We need the load-bearing core of a short sensor mast. It stands on a horizontal steel plate and carries cameras, plastic shells and a sensor head.

Heights are from the plate, x from the mast's centre line, depth from the front mounting face.
- On the front face: two cameras at heights 323 and 276, M3 screws at x ±22, plugs behind at x 0 needing 20 mm.
- Shell screws, M4: x ±39 at 202 and 298. Head screws, M4 from behind: x ±20 at 412.
- Cable grommets: 12 mm holes at (0, 176) and (±17, 234); 20 mm holes at (±20, 386).
- Room: 108 wide, from 4 in front of the face to 31 behind it, and 440 high. The head slides down over the top, to height 357; its opening is only 101 wide, from 2.5 in front of the face to 26.5 behind it.

Someone may push the head with 120 N at height 400, from front or back. Indoors; 100 a year.

A push of 120 N at 400 mm puts 48 N m on the foot. A flat 100 × 2 mm strip would see 48,000 / 67 = 720 MPa and fold. With both edges bent back into a channel 26 mm deep, the section modulus rises to about 750 mm³ and the stress drops to 64 MPa, well inside S235.

So it is one 2 mm blank, laser cut and bent twice, 100 mm wide and 424 mm high. The head's opening passes it with 0.5 mm to spare at each side and behind. The open back lets cables run up inside and lets a driver reach the camera and shell screws.

The flat web is the mounting face. All its holes are cut in the blank: 3.4 mm for the cameras, 4.5 mm for the shells, 20 mm for the plugs, and the grommet holes. The head's screws come from behind, so two 5.4 mm holes take M4 clinch nuts near the top. The foot is welded to the plate, then both are powder coated.

The model, in build123d:

```python
"""Mast post. The plate's top lies at z = 276 and the front mounting face at y = -292; +y is to the back."""

from build123d import *

OVAL_Z = 599
SLIT_Z = 552
SONAR_Z = 510
SONAR_X = 17
TOUCH_Z = 452
POST_W, POST_FRONT, POST_DEEP, POST_T, POST_TOP = 100, -292, 26, 2, 700
MAST_SCREW_X, MAST_SCREW_Z = 39, (478, 574)  # the bosses of shell and back pass outside the cameras' plugs and leads
HEAD_SCREW_X = 20
HEAD_SCREW_Z = 688
CAMERA_SCREW_X = 22
HEAD_WAY = (20, 662)  # out of the post into the head
FLOOR_T = 4
PLATE_Z = 272
PLATE_T = 4
PLATE_TOP = PLATE_Z + PLATE_T
SHELF_T = 3
CLEAR = {3: 3.4, 4: 4.5, 5: 5.5, 6: 6.6, 8: 9}
CLINCH_NUT = {3: (4.2, 6.3, 1.5), 4: (5.4, 7.9, 2), 6: (8.7, 11, 4)}  # hole, body, height
CABLE_GROMMET = {"Sensor": (12, 8, 16, POST_T), "Head": (20, 15, 25, POST_T), "Harness": (25, 19, 31, FLOOR_T), "Shelf": (35, 28, 42, SHELF_T)}  # hole, bore, flange, panel
HIGH = (Align.CENTER, Align.CENTER, Align.MAX)
UP = (0, 0, 1)
LEFT = (1, 0, 0)
FRONT = (0, -1, 0)
REAR = (0, 1, 0)
SIDES = (1, -1)


def facing(x, y, z, way=UP, across=None):
    """A plane through the point, that looks the given way."""
    return Plane((x, y, z), x_dir=across or (REAR if abs(way[0]) > 0.5 else LEFT), z_dir=way)


def at(x, y, z, way=UP, across=None):
    return Location(facing(x, y, z, way, across))


def drill(d, depth, *places):
    """Holes sunk from each place."""
    with Locations(*places):
        Cylinder(d / 2, depth, align=HIGH, mode=Mode.SUBTRACT)


def shifted(points, by):
    """The line through the points, moved to its left."""
    ways = [(Vector(b) - Vector(a)).normalized() for a, b in zip(points, points[1:])]
    normals = [Vector(-w.Y, w.X) for w in ways]
    pairs = zip([normals[0], *normals], [*normals, normals[-1]])
    return [tuple(Vector(p) + (a + b) * (by / (1 + a.dot(b))))[:2] for p, (a, b) in zip(points, pairs)]


def folded(points, t, r=None):
    """Section of bent sheet, t thick to the left of the points, with the inside radius r."""
    r, other = r or t, shifted(points, t)
    with BuildSketch(mode=Mode.PRIVATE) as section:
        Polygon(*points, *other[::-1], align=None)
        for a, b, c, mate in zip(points, points[1:], points[2:], other[1:]):
            turns_left = (Vector(b) - Vector(a)).cross(Vector(c) - Vector(b)).Z > 0
            for corner, radius in ((b, r + t * turns_left), (mate, r + t * (not turns_left))):
                fillet(section.vertices().sort_by_distance(corner)[0], radius)
    return section.sketch


MAST_SCREWS = [(s * MAST_SCREW_X, z) for z in MAST_SCREW_Z for s in SIDES]
POST_NUTS = [at(s * HEAD_SCREW_X, POST_FRONT, HEAD_SCREW_Z, FRONT) for s in SIDES]
POST_WAYS = {"Sensor": [at(x, POST_FRONT, z, FRONT) for x, z in ((0, TOUCH_Z), (SONAR_X, SONAR_Z), (-SONAR_X, SONAR_Z))], "Head": [at(s * HEAD_WAY[0], POST_FRONT, HEAD_WAY[1], FRONT) for s in SIDES]}

back = POST_FRONT + POST_DEEP
with BuildPart() as post:
    with BuildSketch(Plane.XY.offset(PLATE_TOP)):
        add(folded([(-POST_W / 2, back), (-POST_W / 2, POST_FRONT), (POST_W / 2, POST_FRONT), (POST_W / 2, back)], POST_T))
    extrude(amount=POST_TOP - PLATE_TOP)
    drill(CLINCH_NUT[4][0], POST_T, *POST_NUTS)
    drill(CLEAR[4], POST_T, *[at(x, POST_FRONT, z, FRONT) for x, z in MAST_SCREWS])
    drill(CLEAR[3], POST_T, *[at(s * CAMERA_SCREW_X, POST_FRONT, z, FRONT) for s in SIDES for z in (OVAL_Z, SLIT_Z)])
    drill(20, POST_T, *[at(0, POST_FRONT, z, FRONT) for z in (OVAL_Z, SLIT_Z)])  # the cameras' plugs
    for name, places in POST_WAYS.items():
        drill(CABLE_GROMMET[name][0], POST_T, *places)

result = post.part
```
